Eighty a year are needed of the body that guides a sprung bolt and so keeps an aircraft's detachable wing panel from sliding off. Take as datum the point where the bolt's mid-plane crosses the centreline of a flat steel tongue, 24 × 4 mm, which passes through along the span. The bolt is 3 mm thick, moves 6 mm fore and aft, and its knob stands up through the wing's skin. Two 3 mm cross pins guide it, 19 mm forward and 8 up, and 28 forward and 2 down. Its spring is 6 mm across and 16 long when fitted, starting 34 mm forward and 3 up. The wing's end rib has its inner face 14 mm outboard of the datum. A 5 kg panel at 2 g pulls outward with about 100 N.

A tongue channel, a bolt slot and a spring pocket cross inside one small block. Sintered PA12 makes all three in one piece without tools, and it slides well against steel.

The block is 27.8 × 72 × 25 mm. It is bonded to the inner face of the end rib, so the panel's outward pull presses it against the rib and does not peel the glue. About 12 mm of nylon stands between bolt and rib.

The tongue's channel is 25 × 4.8 mm, which leaves 0.5 mm at each edge and 0.4 above and below. The bolt's slot is 3.5 mm wide and open at the top, and so is the 6.8 mm spring pocket. Bolt and spring therefore drop in from above, and the two pins then go in sideways through 3.1 mm holes and keep the bolt in. The pins are loose in these holes, which stay open on the inboard side, so their ends are glued in with epoxy, and none may reach the bolt. The open top also lets the powder out.

CAD program (build123d, mm):

```python
"""Latch housing."""

from build123d import *

FRAME_PLY = 6
BOND = 0.1
JOINT_X = 920
TONGUE_W = 24
TONGUE_T = 4
LATCH_T = 3
LATCH_PINS, LATCH_SPRING = [(19, 8), (28, -2)], (6, 0.6, 16, 24)  # outside, wire, fitted, free


def block(x, y, z):
    """A box from three (from, to) ranges."""
    return Solid.make_box(*(abs(b - a) for a, b in (x, y, z)), Plane((min(x), min(y), min(z))))


WING_LATCH = (900, -226, 668)
LATCH_SEAT_Y, LATCH_SPRING_Z = 34, 3
LATCH_HALF = JOINT_X - FRAME_PLY - BOND - WING_LATCH[0]

end = LATCH_SEAT_Y + LATCH_SPRING[2]
with BuildPart() as part:
    add(block((-LATCH_HALF, LATCH_HALF), (-18, end + 4), (-11, 14)))
    with BuildSketch(Plane.YZ):
        Rectangle(TONGUE_W + 1, TONGUE_T + 0.8)
        with Locations(*LATCH_PINS):
            Circle(1.55)
    extrude(amount=LATCH_HALF, both=True, mode=Mode.SUBTRACT)
    add(block((-LATCH_T / 2 - 0.25, LATCH_T / 2 + 0.25), (-4, end), (-7.2, 20)), mode=Mode.SUBTRACT)
    add(block((-3.4, 3.4), (LATCH_SEAT_Y - 1, end), (LATCH_SPRING_Z - 3.4, 20)), mode=Mode.SUBTRACT)

result = part.part
```
